- Closes one end of a worm barrel, holds the shaft's bearing axially and carries its seal.
- Datum: the outer face of a 0.5 mm shim on the barrel's end, on the shaft's axis; outwards is positive.
- Barrel: 47 mm bore, four M5 tapped holes on a 58 mm circle.
- Bearing: the fixed outer ring, 47 mm outside, ends at -5.5 mm. The turning inner ring ends level with it and reaches 37.4 mm diameter.
- Shaft: 22 mm, up to 1,500 rpm. Its coupling shoulder is at +12.5 mm.
- Seal: 22 x 35 x 7 mm.
- Load: 4.4 kN outwards from the bearing.
- Grease inside, dust outside, up to 80 °C.
- 600 a year.

Bearing ring and seal must share one axis, so spigot and seal seat are turned in one chucking from C45 bar. The cap is then faced, drilled and blackened.

The spigot is 46.95 mm in diameter and 5.5 mm long, ending on the bearing's outer ring. A 40 mm recess, 2.5 mm deep, keeps it off the turning inner ring, which would otherwise rub. The remaining land carries 4.4 kN at 11 N/mm².

The seal goes in from the bearing side against a 3.5 mm wall, with a chamfer to lead it in. The wall's 24 mm bore clears the shaft by 1 mm all round.

The flange is 72 mm across and 8.5 mm thick, which leaves 4 mm to the coupling's shoulder. An M5 head on its washer would stand 5.6 mm proud and could touch a wide coupling, so the heads sit in counterbores 5.8 mm deep.

The part in CadQuery (millimetres):

```python
"""Bearing cap. The flange stands on z = 0; the spigot below it bears on the bearing's cup."""

import cadquery as cq

TAPER_D = 47
SEAL_D = 35
M5_CLEAR = 5.5
SPIGOT_PLAY = 0.05
EDGE = 1
EDGE_BREAK = 0.5
CAP_D = 72
CAP_T = 8.5
CAP_SPIGOT, CAP_BORE, CAP_RECESS_D, CAP_RECESS, SEAL_FLOOR = 5.5, 24, 40, 2.5, 5
CAP_PCD, CAP_SCREWS, CAP_CBORE_D, CAP_CBORE = 58, 4, 10, 5.8

flange = cq.Workplane("XY").circle(CAP_D / 2).extrude(CAP_T).faces("<Z").edges().chamfer(EDGE_BREAK)
spigot = (
    cq.Workplane("XY")
    .circle((TAPER_D - SPIGOT_PLAY) / 2)
    .extrude(-CAP_SPIGOT)
    .faces("<Z")
    .edges()
    .chamfer(EDGE / 2)
)
seal_seat = (
    cq.Workplane("XY", origin=(0, 0, SEAL_FLOOR))
    .circle(SEAL_D / 2)
    .extrude(-(SEAL_FLOOR + CAP_SPIGOT))
)
recess = cq.Workplane("XY", origin=(0, 0, -CAP_SPIGOT)).circle(CAP_RECESS_D / 2).extrude(CAP_RECESS)

cap = flange.union(spigot)
cap = cap.faces(">Z").workplane(origin=(0, 0, CAP_T)).hole(CAP_BORE)
cap = cap.cut(seal_seat)
cap = cap.faces(">Z").edges().chamfer(EDGE / 2)
cap = cap.cut(recess)
# the seal seat's mouth, at the recess's floor
cap = (
    cap.edges("%CIRCLE")
    .filter(lambda e: abs(e.radius() - SEAL_D / 2) < 1e-4 and e.Center().z < 0)
    .chamfer(EDGE / 2)
)
cap = (
    cap.faces(">Z")
    .workplane(origin=(0, 0, CAP_T))
    .polarArray(CAP_PCD / 2, 0, 360, CAP_SCREWS)
    .cboreHole(M5_CLEAR, CAP_CBORE_D, CAP_CBORE)
)
cap = cap.faces(">Z").edges(cq.selectors.RadiusNthSelector(0)).chamfer(EDGE_BREAK)

result = cap
```
